Acetylene enters a cutting carriage through this threaded stub on its gas distributor.
- Distributor, brass: a flat-bottomed socket 11 mm across and 6.2 mm deep, over a 5.5 mm gas way. The joint is permanent and gas-tight.
- Hose side: M16 x 1.5, left-hand. The nut reaches 11.5 mm over the end.
- The hose tail seals with a 60 degree cone in a mouth 11 mm across.
- An oxygen stub stands parallel, 35 mm away; a 19 mm spanner must turn the nut.
- 0.4 bar of acetylene, so no alloy rich in copper.
- Hoses are changed in the yard, with dirty hands and long spanners.
- 3,000 a year.

For acetylene I choose C360, with about 61 % of copper. It also turns fast and brazes to the brass distributor.

The shank is 10.9 mm across and 6 mm long. In the 11 mm socket that leaves a gap of 0.05 mm all round for silver braze to creep into. A 14.5 mm shoulder stops on the distributor's face, so the depth needs no gauge.

The whole stub stands 19.5 mm out: 5 mm of neck, a 3 mm relief where the left-hand thread runs out, and 11.5 mm of thread, as far as the nut reaches.

The gas bore is 4.5 mm and opens in a 60 degree cone to the 11 mm mouth. At the relief the wall is still 4.6 mm thick, which is there for the long spanner and not for 0.4 bar.

The model, in build123d:

```python
"""Fuel nipple."""

import math
from dataclasses import dataclass
from build123d import *

BRAZE_GAP = 0.1


def tan(degrees):
    return math.tan(math.radians(degrees))


@dataclass(frozen=True)
class Round:
    """A turned shape about z: corners (diameter, z) from the bottom up; a third number is the radius of the arc that ends there."""

    outside: tuple
    inside: tuple = ()


UNION, INLET = (12, 1.25), (16, 1.5)  # hose unions to GB/T 5107: every one in the fuel line is left-handed, with a notched nut
SHANK, SHANK_L, GAS_BORE = 8, 6, 4.5  # of the brazed nipples


def male_end(thread, top, length):
    """Relief, thread and chamfer of a nipple that ends at `top`."""
    d, pitch = thread
    root = d - 1.5 * pitch
    return ((root, top - length - 2 * pitch), (root, top - length), (d, top - length), (d, top - 0.8 * pitch), (d - 1.6 * pitch, top))


def seat(d, mouth, bottom, top):
    """A passage that ends in a 60 degree cone."""
    return ((d, bottom), (d, top - (mouth - d) / 2 / tan(30)), (mouth, top))


def nipple(neck, top, thread=UNION, length=9, mouth=8, shank=SHANK):
    end = male_end(thread, top, length)
    return Round(((shank - 0.8, -SHANK_L), (shank - BRAZE_GAP, -SHANK_L + 0.4), (shank - BRAZE_GAP, 0), (neck, 0), (neck, end[0][1]), *end), seat(GAS_BORE, mouth, -SHANK_L, top))


INLET_H = 19.5
INLET_SHANK = 11
INLET_NIPPLE = nipple(14.5, INLET_H, INLET, 11.5, 11, INLET_SHANK)


def frame(at, along, across=None):
    return Plane(Vector(at), x_dir=across, z_dir=along)


def level(z):
    return Plane.XY.offset(z)


def lathed(shape, plane=Plane.XY):
    """A turned shape about the plane's z."""
    inside = shape.inside or ((0, shape.outside[0][1]), (0, shape.outside[-1][1]))
    corners = [*shape.outside, *inside[::-1], shape.outside[0]]
    with BuildPart() as solid:
        with BuildSketch(Plane.XZ):
            with BuildLine():
                for (d0, z0, *_), (d1, z1, *radius) in zip(corners, corners[1:]):
                    if radius:
                        RadiusArc((d0 / 2, z0), (d1 / 2, z1), -radius[0])
                    elif math.hypot(d1 - d0, z1 - z0) > 1e-6:
                        Line((d0 / 2, z0), (d1 / 2, z1))
            make_face()
        revolve(axis=Axis.Z)
    return solid.part.moved(plane.location)


def drill(holes, where=Location()):
    """Takes the holes out of the piece that is being built."""
    cuts = []
    for hole in holes:
        mouth, lead = hole.tap or hole.d, 0 if hole.flat else 1.5
        corners = [(hole.countersink, 0), (mouth, (hole.countersink - mouth) / 2)] if hole.countersink else [(mouth, -lead)]
        if hole.tap:
            corners += [(hole.tap, hole.tap_depth), (hole.d, hole.tap_depth)]
        corners += [(hole.d, hole.depth), (0, hole.depth + (0 if hole.flat else hole.d / 2 / tan(59)))]
        cuts.append(lathed(Round(tuple(corners)), frame(hole.at, hole.along)).moved(where))
    if cuts:
        add(cuts, mode=Mode.SUBTRACT)


def hexagon(across, z0, z1):
    with BuildPart() as solid:
        with BuildSketch(level(z0)):
            RegularPolygon(across / 2, 6, major_radius=False)
        extrude(amount=z1 - z0)
    return solid.part


shape = INLET_NIPPLE
holes = ()
across = 0

with BuildPart() as piece:
    add(lathed(shape))
    if across:
        add(hexagon(across, shape.outside[0][1], shape.outside[-1][1]), mode=Mode.INTERSECT)
    drill(holes)

result = piece.part
```
